- Closes the rear of a floating drone's electronics box and carries away a modem's heat. 20 a year.
- Datum: the wall's middle, at the top of the box floor.
- The box is 272 mm wide outside. Behind the wall, two frame posts at ±34 mm carry M2.5 inserts at heights 24 and 52 mm. The posts stand 1 mm proud, for elastic sealant.
- The frame's lip overhangs at 64.7 mm. It has two notches 22.4 mm wide at ±65 mm, open up to 67.2 mm.
- Two SMA antenna sockets (1/4-36 thread) at ±53.5 mm, height 50 mm.
- One M12 membrane vent in the middle, height 37 mm.
- A 4 W modem with a 52 x 30 mm face is taped inside, 92 mm to one side.
- Outside: river water, immersion to 1 m, and hands that take hold of the edges.

Heat settles the material. Spread over 272 x 64.5 mm, 4 W warms the wall by about 4 / (0.0175 m² x 10 W/m²K) = 23 K. A plastic sheet would keep that heat behind the modem, so the wall is 5052-H32 aluminium, 1.5 mm thick.

It is laser-cut flat, its outline is chamfered 0.3 mm on both faces for hands and paint, and it is painted against the water.

The top edge stops 0.2 mm under the frame's lip, and two 20 mm tabs rise into the notches. Four 3.1 mm holes give the M2.5 screws room for the spread of a printed frame. The antenna holes are 6.5 mm and the vent hole 12.2 mm, close to their threads so that the sealing washers cover them.

The part in CadQuery (millimetres):

```python
"""Rear wall, drawn flat: y is the height, with the top of the box floor at y = 98; z = 0 is the inner face."""

import cadquery as cq

PLATE = 2
SKIN = 1.5
EDGE_BREAK = 0.3  # chamfer along the outline on both faces, where a hand takes hold
COARSE = {2: 2.6, 2.5: 3.1, 3: 3.6}
FLOAT_H = 90
SADDLE_H = 6
SEAM = 0.2
DECK_Z = FLOAT_H + SADDLE_H
FLOOR_Z = DECK_Z + PLATE
BOX_HALF, BOX_H = 136, 70
LID_Z = FLOOR_Z + BOX_H
GASKET_SET = 1.3
FRAME_Z = LID_Z - SKIN - GASKET_SET
LIP_H = 2.5
POST_AT = 34
WALL_SCREW_Z = (122, 150)
TAB_AT, TAB_W = 65, 20
ANTENNA_X = 53.5
ANTENNA_Z = 148
SMA_HOLE, M12_HOLE = 6.5, 12.2  # SMA bulkhead 1/4-36; M12 vent
VENT_Z = 135


def both(points):
    """The points and their mirror images in the y axis, in one run."""
    return [*points, *[(-x, y) for x, y in reversed(points)]]


WALL_SCREWS = both([(POST_AT, z) for z in WALL_SCREW_Z])


def wall_blank(half):
    top = FRAME_Z - LIP_H - SEAM
    tabs = (
        cq.Workplane("XY")
        .pushPoints(both([(TAB_AT, top)]))
        .box(TAB_W, FRAME_Z - top, SKIN, centered=(True, False, False))
    )
    return (
        cq.Workplane("XY", origin=(0, FLOOR_Z, 0))
        .box(2 * half, top - FLOOR_Z, SKIN, centered=(True, False, False))
        .union(tabs)
        .edges("|Z")
        .filter(lambda e: abs(e.Center().y - top) < 0.01 and abs(e.Center().x) < half - 1)
        .fillet(1.1)
    )


result = (
    wall_blank(BOX_HALF)
    .faces("<Z or >Z")
    .edges()
    .chamfer(EDGE_BREAK)
    .faces(">Z")
    .workplane(origin=(0, 0, 0))
    .pushPoints(WALL_SCREWS)
    .hole(COARSE[2.5])
    .pushPoints(both([(ANTENNA_X, ANTENNA_Z)]))
    .hole(SMA_HOLE)
    .pushPoints([(0, VENT_Z)])
    .hole(M12_HOLE)
)
```
